The front bumper of a delivery robot needs a rigid backing for its touch switches and its soft cover. Positions run from the floor midway between the drive wheels: x forward, y sideways, z up.

- Three brackets hold it from behind, each with a flat face 30 mm wide. One is at x 235, y 0, facing forward; two are at x 181, y ±197, turned out by 45 degrees.
- Each bracket offers two M5 screws, 15 mm apart, at z 38.
- Self-adhesive switch strips, 14 mm high and 15 mm deep, go on the front along z 33, with foam bonded over and round them.
- The foam's outer line passes x 262 at the centre, then (215, ±207) and (177, ±241). It fills z 19 to 47 and ends at x 113.
- Two strip leads, in 5.8 mm sleeves, pass to the rear at y ±38.
- A 400 N knock anywhere must not bend it for good.
- Needed: 3,000 a year.

The bar has to follow the foam's outline and still offer flat seats to three brackets. I bend it from 25 x 6 flat steel, the easy way, about its thin side. Large bends of radius 380 leave a 40 mm flat at the nose; bends of radius 60 leave 38 mm flats at the 45 degree corners. All three take a 30 mm bracket.

A height of 25 leaves 5.5 mm above and below the switch strip, to which the foam bonds.

The brackets are about 204 apart. A knock midway gives 400 × 204 / 4 / 150 = 136 MPa. The free ends reach 65 past the outer brackets and see 400 × 65 / 150 = 173 MPa. Just inside the bracket's edge an M5 hole leaves 20 of the 25 height, so 120 mm³ and at most 400 × 65 / 120 = 217 MPa. S235 yields at 235, so 6 mm is enough.

The six M5 holes are tapped straight through the bar, so no nuts stand under the foam. Two 6 mm holes pass the strip leads. The bar is zinc plated, as it runs close to wet floors.

The part in build123d (millimetres):

```python
"""Bumper bar. Flat steel, bent to the nose. It carries switch strips and foam, and takes a knock into its three brackets"""

import math
from build123d import *

SIDES = (1, -1)  # left, right
BUMPER_Z = (19, 47)
STRIP_X = 150
STRIP_Z = sum(BUMPER_Z) / 2
STRIP_LEAD_Y = 38
STRIP_LEAD_HOLE = 6
PLATE_Z = 80
BAR_PLAN, BAR_T, BAR_H = [(241, 86, 380), (208, 178, 60), (160, 226, 60), (115, 237)], 6, 25  # half of the bumper bar's outer face
STAY_W = 30
BAR_SCREWS = [(s * 7.5, -42) for s in SIDES]


def shifted(corners, inset):
    """The corners of an anticlockwise outline, moved inward."""
    out = []
    for a, b, c in zip(corners[-1:] + corners, corners, corners[1:] + corners):
        u, v = (Vector(*b[:2]) - Vector(*a[:2])).normalized(), (Vector(*c[:2]) - Vector(*b[:2])).normalized()
        p = Vector(*b[:2]) + Vector(-u.Y - v.Y, u.X + v.X) * inset / (1 + u.dot(v))
        out.append((p.X, p.Y, max(b[2] - math.copysign(1, u.cross(v).Z) * inset, 0) if len(b) > 2 and b[2] else 0))
    return out


def outline(corners, inset=0):
    """A face through corners (u, v) or (u, v, radius)."""
    corners, turns = shifted(list(corners), inset), []
    for a, b, c in zip(corners[-1:] + corners, corners, corners[1:] + corners):
        p = Vector(*b[:2])
        u, v = (Vector(*a[:2]) - p).normalized(), (Vector(*c[:2]) - p).normalized()
        half = math.radians(u.get_angle(v)) / 2
        turns.append([p + u * b[2] / math.tan(half), p + (u + v).normalized() * b[2] * (1 / math.sin(half) - 1), p + v * b[2] / math.tan(half)] if b[2] else [p])
    arcs = [Edge.make_three_point_arc(*t) for t in turns if len(t) > 1]
    lines = [Edge.make_line(s[-1], t[0]) for s, t in zip(turns, turns[1:] + turns) if (s[-1] - t[0]).length > 1e-6]
    face = Face(Wire(arcs + lines))
    return face if face.normal_at().Z > 0 else -face


def both_sides(half, axis=0):
    """A half outline, followed by its mirror image."""
    return [*half, *(tuple(-v if k == axis else v for k, v in enumerate(c)) for c in half[::-1] if c[axis])]


def bar_plan(inset=0):
    """All that lies behind the bumper bar's outer face, which runs on past the bar's ends."""
    knee, end = (Vector(*p[:2]) for p in BAR_PLAN[-2:])
    return outline(both_sides([*BAR_PLAN[:-1], tuple(end * 2 - knee)[:2]], axis=1), inset)


def behind_bar(height, inset=0):
    return Solid.extrude(Pos(0, 0, STRIP_Z - height / 2) * bar_plan(inset), (0, 0, height))


def stay_places():
    """The top of each bracket's flat face, behind the middle of a flat of the bar; x points outward."""
    flats = [edge for edge in bar_plan(BAR_T).edges().filter_by(GeomType.LINE).sort_by(Axis.Y) if edge.length > STAY_W and edge.center().X > STRIP_X]
    return [Location((flat.center().X, flat.center().Y, PLATE_Z), -math.degrees(math.atan((flat % 0).X / (flat % 0).Y))) for flat in flats]


def strip_lead(side):
    """Where a switch strip's lead enters the bumper bar."""
    return max((p for p, _ in behind_bar(BAR_H).find_intersection_points(Axis((0, side * STRIP_LEAD_Y, STRIP_Z), (1, 0, 0)))), key=lambda p: p.X)


STAYS = stay_places()
BAR_TAPS = [stay * Pos(0, y, z) * Rot(0, -90, 0) for stay in STAYS for y, z in BAR_SCREWS]  # M5, on the bar's inner face, with z inward

knee, end = (Vector(*p[:2]) for p in BAR_PLAN[-2:])
square = (end - knee).rotate(Axis.Z, 90)
with BuildPart() as bar:
    with BuildSketch(Plane.XY.offset(STRIP_Z)):
        add(bar_plan() - bar_plan(BAR_T))
        add(outline(both_sides([tuple(end + square)[:2], tuple(end - square)[:2], (0, 300)], axis=1)), mode=Mode.SUBTRACT)  # ends sawn square
    extrude(amount=BAR_H / 2, both=True)
    with Locations(BAR_TAPS):
        Hole(2.5, BAR_T + 1)
    with Locations([Plane(strip_lead(s), z_dir=(1, 0, 0)) for s in SIDES]):
        Hole(STRIP_LEAD_HOLE / 2, BAR_T + 1)

result = bar.part
```
